Needed: the live rod through a cast epoxy bushing on a 12 kV switch, carrying 630 A, and 20 kA for 1 s. Distances run outward from the bushing's mounting face. Resin surrounds the rod from -37 to +232 mm. At -40 mm, in SF6, a flexible strap with a 5 mm palm and a 3 mm washer is bolted on with an M12 x 25 screw at 45 N m. From +233 mm, in open air, follow a collar 30 mm across and 13 mm thick, tapped M16, a 6 mm terminal, a 3.5 mm spring washer and two 8 mm M16 nuts, tightened to 40 N m. The resin must hold the rod against turning, pull and gas leakage. We need 2,400 a year.

Pure copper rod of 24 mm has 452 mm², so 630 A is only 1.4 A/mm². The fault current of 44 A/mm² warms it by about 10 K in a second. That matters because the rod is buried in resin, which sheds heat badly.

Both ends are turned. The inner one is tapped M12 for 26 mm; the strap's screw uses 17 mm of it, ample in soft copper. The outer one is an M16 stem 39 mm long, just enough for the 38.5 mm stack. The collar seats on the 24 mm shoulder, so current passes through that face and not through the thread alone.

Three round grooves, 1.5 mm deep and 12 mm apart near the mounting face, lock the rod lengthwise and lengthen the path for gas. Their round bottoms spare the resin sharp corners. Two flats, 20 mm across and 30 mm long, take the tightening torque. Only the ends are tinned, as the resin bonds to bare copper.

The part in FreeCAD (millimetres):

```python
"""Conductor, tapped at its inner end for the strap's bolt.

The solid's z runs outward from the bushing's mounting face; names in _X count from the tank's middle plane, FLANGE_X further in.
"""

from math import radians, tan

import FreeCAD as App
import Part
from FreeCAD import Vector

TANK_W = 370
SIDE_X = TANK_W / 2
SEAT_T = 5
FLANGE_X = SIDE_X + SEAT_T
CONDUCTOR_D, INNER_X, SHOULDER_X, STEM_D, STEM_X = 24, 150, 423, 16, 462
KEY_GROOVE_X, KEY_GROOVE_R, KEY_GROOVE_D, SOCKET_THREAD_L = (189, 201, 213), 3, 21, 26
KEY_FLATS, KEY_FLATS_X, KEY_FLATS_L = 20, 315, 30  # they keep the conductor from turning in the resin


def profile(corners):
    """The half section (radius, z) of a round piece."""
    points = [Vector(r, 0, z) for r, z in corners]
    return Part.Face(Part.makePolygon(points + points[:1]))


def threaded(d, pitch, shoulder, tip):
    """The flank of an outside thread, from its shoulder: a relief of two pitches, the thread, and its chamfer."""
    way, core = (1 if tip > shoulder else -1) * pitch, d / 2 - 0.8 * pitch
    return [(core, shoulder), (core, shoulder + 2 * way), (d / 2, shoulder + 2 * way), (d / 2, tip - 0.8 * way), (core, tip)]


def tapped(d, pitch, mouth, depth):
    """The flank of a blind tapped hole, from the drill's point to its mouth."""
    core, floor = (d - pitch) / 2, mouth + depth + 3 * pitch
    return [(0, floor + core * tan(radians(20))), (core, floor), (core, mouth + depth), (d / 2, mouth + depth), (d / 2, mouth)]


def key_grooves():
    """The round grooves by which the conductor is held lengthwise and sealed in the resin."""
    return [Part.makeTorus(KEY_GROOVE_D / 2 + KEY_GROOVE_R, KEY_GROOVE_R, Vector(0, 0, x - FLANGE_X)) for x in KEY_GROOVE_X]


def key_flats():
    """The two segments that are milled off the conductor, and filled by the resin."""
    width, depth = CONDUCTOR_D + 1, CONDUCTOR_D / 2
    z = KEY_FLATS_X - FLANGE_X - KEY_FLATS_L / 2
    return [Part.makeBox(depth, width, KEY_FLATS_L, Vector(x, -width / 2, z)) for x in (KEY_FLATS / 2, -KEY_FLATS / 2 - depth)]


def from_flange(corners):
    return profile([(r, x - FLANGE_X) for r, x in corners])


inner_end = [*tapped(12, 1.75, INNER_X, SOCKET_THREAD_L), (CONDUCTOR_D / 2, INNER_X)]

section = from_flange([*inner_end, (CONDUCTOR_D / 2, SHOULDER_X), *threaded(STEM_D, 2, SHOULDER_X, STEM_X), (0, STEM_X)])
rod = section.revolve(Vector(0, 0, 0), Vector(0, 0, 1), 360)

inner_rim = [
    e for e in rod.Edges
    if isinstance(e.Curve, Part.Circle)
    and abs(e.Curve.Radius - CONDUCTOR_D / 2) < 1e-4
    and abs(e.Curve.Center.z - (INNER_X - FLANGE_X)) < 1e-4
]
rod = rod.makeFillet(1, inner_rim)

for tool in key_grooves() + key_flats():
    rod = rod.cut(tool)

result = rod.removeSplitter()
Part.show(result)
```
